- Closes a hole in a centrifuge's deck through which a lid striker drops to its lock, so that spills and small objects stay out of the cabinet.
- Deck: 1.52 mm painted steel, hole 30 x 40 mm with 3 mm corners.
- Striker: an eye of 6 mm wire, 26 mm across, on a 6 mm shank. It comes down with the eye's flat along the 40 mm side, up to 3 mm off the middle that way as the lid swings, and the shank stays in the hole while the lid is shut.
- Room above: a nut on the shank stops 5 mm over the deck.
- It must let the striker through at a light push and go in without tools.
- Wiped with water and ethanol; 1,200 a year, two to a machine.

A hole that an eye bolt passes through several times a day needs a soft cover, so this is a slit rubber plug, compression moulded in EPDM.

A flange of 40 x 48 mm covers the hole's edge. It is 4 mm high, under the nut's 5, and its rounded rim wipes clean. Below the sheet a barb stands out 0.8 mm on each side and tapers, so the plug pushes in by hand and stays.

The underside is hollowed out, 25 x 36 mm, which leaves a skin 1.5 mm thick. A full 4 mm would be stiff to push through. The slit in it is 35 mm long, so the 26 mm eye still has 1.5 mm to spare when it passes 3 mm off the middle. The 6 mm wire bends two lips, each 12.5 mm wide.

The skin is moulded whole, and a 35 mm blade then cuts the slit, so that the lips meet. A slit moulded in, bowed to 2.8 mm at its widest, would stand open whenever the lid is up: a spill on the plug would run through into the cabinet, and anything thinner would drop in. The price is that each lip gives way by 3 mm to the wire, instead of 1.6 with the bowed slit. Cut like this, it keeps out splashes and dropped objects, but it still isn't a seal. The program draws the cut 0.05 mm wide only to show it; the blade takes no rubber away.

The part in OpenSCAD (millimetres):

```openscad
// Latch guide.

$fn = 96;

SHEET = 1.52;
GUIDE_W = 40;
GUIDE_L = 48;
GUIDE_HOLE = [30, 40];

w = GUIDE_HOLE[0];
l = GUIDE_HOLE[1];

deck = 4;        // height of the flange over the steel deck
deck_r = 4.5;    // flange corners, seen from above
edge_r = 3;      // fillet around the top
barb_h = 3;
barb_r = 3.8;
barb_taper = 20;
slit_l = 35;
slit_w = 0.05;   // only shows the cut: a blade makes it after moulding, and the lips meet
eps = 0.01;

module rounded_rectangle(x, y, r) {
    offset(r = r) square([x - 2 * r, y - 2 * r], center = true);
}

// hull of one round child in each corner of an x by y rectangle
module hull_corners(x, y, r) {
    hull()
        for (sx = [-1, 1], sy = [-1, 1])
            translate([sx * (x / 2 - r), sy * (y / 2 - r), 0])
                children();
}

module deck_plate() {
    hull_corners(GUIDE_W, GUIDE_L, deck_r)
        rotate_extrude()
            polygon(concat(
                [[0, 0], [deck_r, 0]],
                [for (i = [0 : 24])
                    let (a = i * 90 / 24)
                    [deck_r - edge_r + edge_r * cos(a),
                     deck - edge_r + edge_r * sin(a)]],
                [[0, deck]]
            ));
}

module barb() {
    translate([0, 0, -SHEET - barb_h])
        hull_corners(w + 1.6, l + 1.6, barb_r)
            cylinder(h = barb_h, r1 = barb_r - barb_h * tan(barb_taper), r2 = barb_r);
}

difference() {
    union() {
        deck_plate();

        translate([0, 0, -SHEET - eps])
            linear_extrude(SHEET + 2 * eps)
                rounded_rectangle(w, l, 3);

        // barb under the deck
        barb();
    }

    translate([0, 0, 2.5 - 8])
        linear_extrude(8)
            rounded_rectangle(w - 5, l - 4, 2);

    // slit for the striker
    linear_extrude(deck + eps)
        square([slit_w, slit_l], center = true);
}
```
